Heights are from the motor's mounting plane.
- Holds a crossed roller bearing up in the motor's base and takes 770 N of downward thrust from it.
- Bearing: outer ring 55 mm outside and 42.6 inside, lower face at 11.5. The inner ring turns and must not be touched.
- Base: face at 11.7 round the bearing, with eight M3 threads on a 64 mm circle.
- Below: a glass encoder disc, 80 mm across, turns with its top at 5.8. Its read head starts at radius 36.5.
- Inside: a turning ring, 42 mm across up to height 8.0 and 37 mm above that.
- Oil that passes the bearing's seal must not reach the disc. Nothing may rub.
- Quantity: 300 a year.

There are 5.7 mm between bearing and disc. I use 5 mm of steel, which is three times as stiff as aluminium at that height, and leave 0.7 mm over the glass. The ring is turned from tube and nickel-plated.

It is 72 mm across, 0.5 short of the read head. Its top face touches the bearing outside 48 mm only, and stays 0.2 mm off the base, so the screws press the bearing. At 770 N each screw takes 96 N. The screw heads are sunk 3.2 mm, since the disc turns just below; that leaves 1.8 mm under each head.

The bore steps from 43 to 38 mm and follows the turning ring at 0.5 mm all round, which makes a narrow bent gap without contact. Above it a trough, 39.6 to 47 mm in diameter and 1 mm below its inner rim, catches stray oil.

The part in build123d (millimetres):

```python
"""Outer clamp ring; z = 0 is its underside, 6.5 above the motor's mounting plane."""

from math import cos, radians, sin
from build123d import *

CLEAR = {2.5: 2.9, 3: 3.4, 4: 4.5}
COUNTERBORE = {2.5: 5, 3: 6}
EDGE = 0.4
LIP_D = 47
BEARING_Z = 11.5
OUTER_CLAMP_D, OUTER_CLAMP_T, OUTER_CIRCLE, OUTER_SCREWS, OUTER_SINK = 72, 5, 64, 8, 3.2
TROUGH_ID, TROUGH_H = 39.6, 1.5  # catches what oil passes the bearing's seal
SHOULDER_D = 37
NECK_D, NECK_Z, NECK_H, SEAL_GAP = 42, 0.5, 7.5, 0.5
OUTER_CLAMP_Z = BEARING_Z - OUTER_CLAMP_T


def polar(r, angle):
    return r * cos(radians(angle)), r * sin(radians(angle))


def circle_of(d, count, start=0):
    return [polar(d / 2, start + 360 * i / count) for i in range(count)]


def at(points, z):
    return [(x, y, z) for x, y in points]


OUTER_HOLES = circle_of(OUTER_CIRCLE, OUTER_SCREWS)
STEP_Z = NECK_Z + NECK_H + SEAL_GAP - OUTER_CLAMP_Z
OUTER_CLAMP_SECTION = [
    (NECK_D + 2 * SEAL_GAP, 0, EDGE), (OUTER_CLAMP_D, 0, EDGE), (OUTER_CLAMP_D, OUTER_CLAMP_T, EDGE), (LIP_D + 2 * SEAL_GAP, OUTER_CLAMP_T, 0),
    (LIP_D, OUTER_CLAMP_T - SEAL_GAP, 0), (SHOULDER_D + 2 * SEAL_GAP, OUTER_CLAMP_T - SEAL_GAP, 0),
    (SHOULDER_D + 2 * SEAL_GAP, STEP_Z, EDGE), (NECK_D + 2 * SEAL_GAP, STEP_Z, 0)]


def turned(section):
    with BuildPart() as body:
        with BuildSketch(Plane.XZ) as half:
            Polygon(*[(d / 2, z) for d, z, _ in section], align=None)
            for d, z, size in section:
                if size:
                    chamfer(half.vertices().sort_by_distance((d / 2, z, 0))[0], size)
        revolve(axis=Axis.Z)
    return body.part


def from_below(points, z):
    return [Location(p, (180, 0, 0)) for p in at(points, z)]


with BuildPart() as ring:
    add(turned(OUTER_CLAMP_SECTION))
    with Locations(*from_below(OUTER_HOLES, 0)):
        CounterBoreHole(CLEAR[3] / 2, COUNTERBORE[3] / 2, OUTER_SINK)
    with BuildSketch(Plane.XY.offset(OUTER_CLAMP_T)):
        Circle(LIP_D / 2)
        Circle(TROUGH_ID / 2, mode=Mode.SUBTRACT)
    extrude(amount=-TROUGH_H, mode=Mode.SUBTRACT)

result = ring.part
```
